On the robot's fork, a sliding tongue locks a pod in place. It runs in a 22 mm wide slot that is open at the top; your part closes the slot and keeps the tongue down.

Distances are from the fork's mounting face. The fork's bracket ends at 62 mm. The recess for the pod begins at 164 mm and must stay free. The tongue's guiding block is 32 mm long and slides from 102–134 to 132–164 mm. Its top is 0.15 mm below the fork's flat upper face. That face is 56 mm wide at its narrowest, and M3 threads can go 7 mm into it.

If a pod tips, the tongue pushes up with about 100 N, close to the recess. The cover must come off for service. It works in a cleanroom, and we make 150 a year.

The fork's top is flat, so a flat plate is enough. It is laser-cut from 3 mm aluminium, tumbled to take off the sharp edges, and anodised.

It is 100 mm long, from 63 to 163 mm. That leaves 1 mm to the bracket and to the pod's recess, and still covers all but 1 mm of the guiding block with the tongue fully out. At 44 mm wide it overlaps the slot by 11 mm on each side, room for a row of M3 screws 17 mm off the centreline.

The six screws aren't evenly spread. One pair sits at 72 mm; the others are at 128 and 156 mm, where the tongue pushes up. Between the last pair, 34 mm apart, 100 N makes 0.85 N m. If only 20 mm of the plate's length carries that, the stress is 850 / 30 = 28 MPa, and it bends by about 0.03 mm. That adds little to the tongue's 0.15 mm of play.

The model, in CadQuery:

```python
"""Lock cover."""

import cadquery as cq

CLEAR = {2: 2.4, 2.5: 2.9, 3: 3.4, 4: 4.5, 5: 5.5, 6: 6.6, 8: 9, 10: 11}
BRACKET_L = 62
TONGUE_X = (102, 164)
LOCK_COVER_W, LOCK_COVER_T, LOCK_COVER_SCREWS = 44, 3, ((72, 17), (128, 17), (156, 17))
BOTH = (-1, 1)


def paired(spots):
    return [(x, side * y) for x, y in spots for side in BOTH]


cover = (
    cq.Workplane("XY")
    .center((BRACKET_L + TONGUE_X[1]) / 2, 0)
    .rect(TONGUE_X[1] - BRACKET_L - 2, LOCK_COVER_W)
    .extrude(LOCK_COVER_T)
    .edges("|Z")
    .fillet(4)
)

screw_holes = (
    cq.Workplane("XY")
    .pushPoints(paired(LOCK_COVER_SCREWS))
    .circle(CLEAR[3] / 2)
    .extrude(LOCK_COVER_T)
)

result = cover.cut(screw_holes)
```
